Background: a sewer crawler has six driven wheels, and each needs a hub between its axle and its rubber tyre. Positions are from the end of the seal sleeve that the hub seats on, outward positive.
- Axle: 10 mm, with one flat 3.5 mm from its centre; it ends at +5.7 mm. An M5 screw with a 15 mm washer clamps the hub.
- Tyre: bonded on, bore 58 mm, from -14 to +4.5 mm. Its inner edge has a recess 64.4 mm across and 1.5 mm deep.
- A fixed seal boss and its turning shield, 32 mm across, reach out to -4 mm; the shield's neck, 19 mm across, goes on to -0.3 mm.
- Load: 50 N when one wheel carries half the robot, and up to 3 N m.
- Sewage, grit and hosing down. Wheels come off often.
- 120 a year.

Sewage and frequent removal call for a bare metal that needs no coating, so the hub is turned from 316 stainless on both sides. The seal boss has to fit inside the wheel, so the back is hollowed to 54 mm across. That leaves a 2 mm rim under the tyre and, next to it, a 2 mm web.

A central boss, 18 mm across and 6 mm long, seats on the end of the seal sleeve. It ends 0.3 mm beyond the axle, so the washer clamps the hub and not the axle's end. Its D bore carries the torque: 3 N m on one flat gives about 140 MPa at the edge of contact, which 316 bears.

A 64 mm flange, 1.5 mm thick, sits in the tyre's recess and stops the tyre from moving inward. On the outside a raised dome surrounds a 2.5 mm deep dish, which shields most of the washer from knocks. The D bore is milled and broached after turning.

The part in OpenSCAD (millimetres):

```openscad
// Hub. z runs outward from its inner face; the end of the seal sleeve is at z = 14.
// Names in _x are distances from the robot's middle.

$fn = 96;
eps = 0.01;

axle_d = 10;
tyre_x = 46;
hub_r = 29;
hub_face_x = 64;
hub_flange_r = 32;
hub_flange_t = 1.5;
hub_seat_x = 60;
hub_wall = 2;
hub_boss_r = 9;
axle_flat = 3.5;
dome_r = 19;
dome_top_r = 14.5;
dome_x = 68.5;
dish_r = 11;
dish_x = 66;

seat = hub_seat_x - tyre_x;
face = hub_face_x - tyre_x;
dome = dome_x - tyre_x;
dish = dish_x - tyre_x;

dome_foot_fillet = 2;
dome_top_fillet = 3;
dome_slope = atan2(dome - face, dome_r - dome_top_r);

function arc(centre, r, from, to, n = 12) =
    [for (i = [0:n]) let (a = from + (to - from) * i / n) centre + r * [cos(a), sin(a)]];

// A circle cut off at this height: a D.
module flatted(d, flat) {
    difference() {
        circle(d = d);
        translate([-d, flat]) square([2 * d, d]);
    }
}

module body() {
    rotate_extrude()
        polygon(concat(
            [
                [0, seat],
                [hub_boss_r, seat],
                [hub_boss_r, face - hub_wall],
                [hub_r - hub_wall, face - hub_wall],
                [hub_r - hub_wall, 0],
                [hub_flange_r, 0],
                [hub_flange_r, hub_flange_t],
                [hub_r, hub_flange_t],
                [hub_r, face - 0.5],
                [hub_r - 0.5, face]
            ],
            arc([dome_r + dome_foot_fillet * tan(dome_slope / 2), face + dome_foot_fillet],
                dome_foot_fillet, 270, 270 - dome_slope),
            arc([dome_top_r - dome_top_fillet * tan(dome_slope / 2), dome - dome_top_fillet],
                dome_top_fillet, 90 - dome_slope, 90),
            [
                [dish_r, dome],
                [dish_r - 1, dish],
                [0, dish]
            ]
        ));
}

difference() {
    body();
    translate([0, 0, seat - eps])
        linear_extrude(dish - seat + 2 * eps)
            flatted(axle_d, axle_flat);
}
```
